This is a steering servo's last gear with its output shaft, 20,000 a year; z runs up from its lower end. An 11-tooth pinion, module 0.8, profile shift +0.4, drives it at 16 mm centres from z 2.2 to 8.9, below a wheel 21.1 mm across. Two 8 × 12 × 3.5 mm bearings carry it: one at z 0 on a fixed spigot, one at z 13 in the cover, over a 0.25 mm shim. The cover ends at z 18.9 with an 8.2 mm hole. Above it fits an arm with a 25-tooth, 8 mm spline, 4.2 mm deep, held by an M3 screw. A sensor clip, 9.1 × 4.8 × 2.6 mm with unlike corners, wedges in from below, its top at z 6.7. A 2.5 × 8 mm spring pin at 8.4 mm radius stands up to z 11.7 as a stop. At mid-travel the pinion is on +x, the pin on -x and the clip's rounder side on +y, 2.45 mm from the axis; the gear turns 90° each way. Loads are 1.77 N·m and 54 N sideways at z 22.4.

I make wheel and shaft in one piece, so no joint has to pass 1.77 N·m. The mesh gives 29 teeth, shifted in by 0.4. They carry 153 N on a 6 mm face, about 950 MPa, so the steel is 16MnCr5, turned, hobbed and case-hardened.

The lower bearing goes up into the gear's underside, in an 11.99 mm seat, 1.3 mm of it within the wheel and the rest in a 14 mm hub. The upper journal is 7.99 mm, so the ring slides on. Both seats are ground after hardening, in one holding. A grinding wheel cannot leave a sharp corner, and the shim's 8.05 mm bore has only 0.03 mm of room round the journal, so a rounded corner would hold the shim off its shoulder. Each seat therefore ends at its shoulder in a groove 0.3 mm wide and 0.1 mm deep, turned before hardening. The shaft keeps 7.79 mm there, more than the 6.63 mm at the spline's roots. Above the lower bearing, a milled socket 9 × 5.1 mm takes the clip one way only.

The spline stands 5.5 mm out of the cover and is full depth for 4.5 mm. Its grooves then run out along the hob's curve, so the shaft needs no weakening neck. The M3 hole is blind, 10 mm deep, and lets no dirt through. The stop pin presses 4.5 mm into the wheel.

The model, in CadQuery:

```python
"""Output gear."""

import math
import cadquery as cq

BOTTOM_H, MIDDLE_H, DECK_H, COVER_H = 4, 23, 8, 17
Z_MIDDLE = BOTTOM_H
Z_DECK = Z_MIDDLE + MIDDLE_H
Z_COVER = Z_DECK + DECK_H
LEAD_IN = 0.3
MESH_4 = (0.8, 11, 29, 0.035)
PRESSURE_ANGLE, SHIFT, PINION_BACKLASH = 20, 0.4, 0.01  # pinions are shifted out, wheels in; the wheel takes the rest of the backlash
BOSS_H = 2.2
CROWN_H = 0.5
DECK_BOSS_Z = 5
BEARING_W = 3.5
GEAR_SEAT_D = 11.99
JOURNAL_D = 7.99
SHIELD_D = 10.9
SHIM_T = 0.25
STOP_PIN_D = 2.5
END_PLAY = 0.1
OUTPUT_PLAY = 0.05
HUB_R = 0.5
BUSH_PROUD = 0.4
FIRST_PINION_L = 5.4
THIRD_PINION_W = 6.7
THIRD_WHEEL_W = 3.5
OUTPUT_HUB_D, OUTPUT_HUB_H, OUTPUT_WHEEL_W, OUTPUT_SHOULDER_D = 14, 2.2, 6, 9.2
RELIEF_H = 0.4
RUNOUT_W, RUNOUT_DEPTH = 0.3, 0.1  # grooves at the ground seats' shoulders, below the ground size
STOP_PIN_R = 8.4
SOCKET_L, SOCKET_DEPTH, SOCKET_FRONT, SOCKET_FRONT_R, SOCKET_BACK, SOCKET_BACK_R = 9, 2.8, 2.7, 1.6, 2.4, 3  # unlike corners: the coupler fits one way
SPLINE_D, SPLINE_TEETH, SPLINE_MODULE, SPLINE_SHIFT, SPLINE_ANGLE, SPLINE_PROUD, SPLINE_CHAMFER = 7.95, 25, 0.3, -0.2, 25, 5.5, 0.5
SPLINE_BACKLASH, SPLINE_L, HOB_D = 0.05, 4.5, 16  # full depth so far; then the grooves run out inside the cover, above the bearing
HORN_THREAD_D, HORN_THREAD_L, TAP_DRILL_D, TAP_DRILL_L, COUNTERSINK_D = 3, 8, 2.5, 10, 4.2
Z_BOSS = Z_DECK + DECK_BOSS_Z
Z_FIRST = Z_BOSS + BUSH_PROUD + END_PLAY
Z_THIRD = Z_FIRST + FIRST_PINION_L + END_PLAY
Z_THIRD_WHEEL = Z_THIRD + THIRD_PINION_W
Z_GEAR_TOP = Z_THIRD_WHEEL + THIRD_WHEEL_W
Z_OUTPUT = Z_THIRD - OUTPUT_HUB_H
Z_TOP_BEARING = Z_GEAR_TOP + 0.6
Z_JOURNAL = Z_TOP_BEARING - OUTPUT_PLAY - SHIM_T
Z_SOCKET_TOP = Z_OUTPUT + BEARING_W + RELIEF_H + SOCKET_DEPTH
Z_SPLINE_TOP = Z_COVER + COVER_H + BOSS_H + CROWN_H + SPLINE_PROUD
SPLINE = (SPLINE_MODULE, SPLINE_TEETH, SPLINE_SHIFT, SPLINE_BACKLASH)
JOURNAL_L = Z_TOP_BEARING + BEARING_W - Z_JOURNAL
OUTPUT_H = Z_SPLINE_TOP - Z_OUTPUT


def wheel_of(mesh):
    return mesh[0], mesh[2], -SHIFT, mesh[3] - PINION_BACKLASH


def tip_d(module, teeth, shift, backlash=0):
    return module * (teeth + 2 + 2 * shift)


def polar(radius, degrees):
    return radius * math.cos(math.radians(degrees)), radius * math.sin(math.radians(degrees))


def gear_outline(module, teeth, shift, backlash, angle=PRESSURE_ANGLE, z=0):
    """Involute teeth, 2.25 modules deep, with one tooth on +x."""
    alpha, pitch_r = math.radians(angle), module * teeth / 2
    base_r, tip_r = pitch_r * math.cos(alpha), tip_d(module, teeth, shift) / 2
    root_r = tip_r - 2.25 * module
    thickness = module * (math.pi / 2 + 2 * shift * math.tan(alpha)) - backlash

    def half_tooth(r):
        roll = math.acos(min(base_r / r, 1))
        return math.degrees(thickness / 2 / pitch_r + math.tan(alpha) - alpha - math.tan(roll) + roll)

    start_r = max(base_r, root_r)
    radii = [start_r + (tip_r - start_r) * share for share in (0, 0.15, 0.4, 0.7, 1)]
    outline = cq.Workplane("XY", origin=(0, 0, z)).moveTo(*polar(root_r, -half_tooth(root_r)))
    for k in range(teeth):
        middle, following = k * 360 / teeth, (k + 1) * 360 / teeth
        rise = [polar(r, middle - half_tooth(r)) for r in radii]
        fall = [polar(r, middle + half_tooth(r)) for r in reversed(radii)]
        if root_r < base_r:
            outline = outline.lineTo(*rise[0])
        outline = (
            outline.spline(rise[1:], includeCurrent=True)
            .threePointArc(polar(tip_r, middle), fall[0])
            .spline(fall[1:], includeCurrent=True)
        )
        if root_r < base_r:
            outline = outline.lineTo(*polar(root_r, middle + half_tooth(root_r)))
        outline = outline.threePointArc(
            polar(root_r, (middle + following) / 2), polar(root_r, following - half_tooth(root_r))
        )
    return outline.close()


def edges_at(part, z):
    return part.edges().filter(lambda e: abs(e.Center().z - z) < 0.001)


def rim_at(part, z, diameter):
    return edges_at(part, z).edges("%CIRCLE").filter(lambda e: abs(2 * e.radius() - diameter) < 0.001)


def socket_outline(grip=0):
    """The output gear's socket for the coupler, or the coupler's outline, which is larger by its grip."""
    return (
        cq.Sketch()
        .push([(0, (SOCKET_BACK - SOCKET_FRONT) / 2)])
        .rect(SOCKET_L + grip, SOCKET_FRONT + SOCKET_BACK + grip)
        .reset()
        .vertices("<Y")
        .fillet(SOCKET_FRONT_R + grip / 2)
        .reset()
        .vertices(">Y")
        .fillet(SOCKET_BACK_R + grip / 2)
        .reset()
    )


def turned(*points):
    return cq.Workplane("XZ").polyline(points).close().revolve(360, (0, 0, 0), (0, 1, 0))


seat, full = Z_JOURNAL - Z_OUTPUT, OUTPUT_H - SPLINE_L
root_r = tip_d(*SPLINE) / 2 - 2.25 * SPLINE_MODULE

# The grooves run out along the hob's rim
hob_x = root_r - 0.01 + HOB_D / 2
hob_angle = math.degrees(math.acos((hob_x - OUTPUT_SHOULDER_D / 2) / (HOB_D / 2)))
(start_x, start_z), (middle_x, middle_z) = polar(HOB_D / 2, 180 + hob_angle), polar(HOB_D / 2, 180 + hob_angle / 2)
runout = (
    cq.Workplane("XZ")
    .moveTo(0, seat)
    .lineTo(OUTPUT_SHOULDER_D / 2, seat)
    .lineTo(hob_x + start_x, full + start_z)
    .threePointArc((hob_x + middle_x, full + middle_z), (hob_x - HOB_D / 2, full))
    .lineTo(0, full)
    .close()
    .revolve(360, (0, 0, 0), (0, 1, 0))
)
spline = (
    gear_outline(*SPLINE, angle=SPLINE_ANGLE, z=seat)
    .extrude(OUTPUT_H - seat)
    .union(runout)
    .intersect(
        turned(
            (0, seat),
            (SPLINE_D / 2, seat),
            (SPLINE_D / 2, OUTPUT_H - SPLINE_CHAMFER),
            (SPLINE_D / 2 - SPLINE_CHAMFER, OUTPUT_H),
            (0, OUTPUT_H),
        )
    )
)

gear = turned(
    (0, 0),
    (OUTPUT_HUB_D / 2, 0),
    (OUTPUT_HUB_D / 2, OUTPUT_HUB_H),
    (OUTPUT_SHOULDER_D / 2, OUTPUT_HUB_H),
    (OUTPUT_SHOULDER_D / 2, seat),
    (JOURNAL_D / 2, seat),
    (JOURNAL_D / 2, seat + JOURNAL_L),
    (0, seat + JOURNAL_L),
).union(gear_outline(*wheel_of(MESH_4), z=OUTPUT_HUB_H).extrude(OUTPUT_WHEEL_W))
rims = (
    rim_at(gear, OUTPUT_HUB_H, OUTPUT_HUB_D).vals()
    + rim_at(gear, OUTPUT_HUB_H + OUTPUT_WHEEL_W, OUTPUT_SHOULDER_D).vals()
)
gear = gear.newObject(rims).fillet(HUB_R).union(spline)

# Seat of the lower bearing, relieved over its inner ring, and the socket of the sensor's coupler
gear = gear.cut(
    turned(
        (0, 0),
        (GEAR_SEAT_D / 2 + LEAD_IN, 0),
        (GEAR_SEAT_D / 2, LEAD_IN),
        (GEAR_SEAT_D / 2, BEARING_W),
        (SHIELD_D / 2, BEARING_W),
        (SHIELD_D / 2, BEARING_W + RELIEF_H),
        (0, BEARING_W + RELIEF_H),
    )
).cut(cq.Workplane("XY").placeSketch(socket_outline()).extrude(BEARING_W + RELIEF_H + SOCKET_DEPTH))
gear = edges_at(gear, Z_SOCKET_TOP - Z_OUTPUT).fillet(HUB_R)

# The grinding wheel runs out in a groove at the shoulder of each bearing's seat
gear = gear.cut(
    cq.Workplane("XZ")
    .pushPoints([(GEAR_SEAT_D / 2, BEARING_W - RUNOUT_W / 2), (JOURNAL_D / 2, seat + RUNOUT_W / 2)])
    .rect(2 * RUNOUT_DEPTH, RUNOUT_W)
    .revolve(360, (0, 0, 0), (0, 1, 0))
)

# The horn screw's hole is blind, and lets no dirt into the gears
gear = (
    gear.faces(">Z")
    .workplane(origin=(0, 0, OUTPUT_H))
    .hole(TAP_DRILL_D, TAP_DRILL_L)
    .faces(">Z")
    .workplane(origin=(0, 0, OUTPUT_H))
    .cskHole(HORN_THREAD_D, COUNTERSINK_D, 90, HORN_THREAD_L)
)
gear = gear.cut(
    cq.Workplane("XY", origin=(-STOP_PIN_R, 0, OUTPUT_HUB_H)).circle(STOP_PIN_D / 2).extrude(OUTPUT_WHEEL_W)
)

result = gear
```
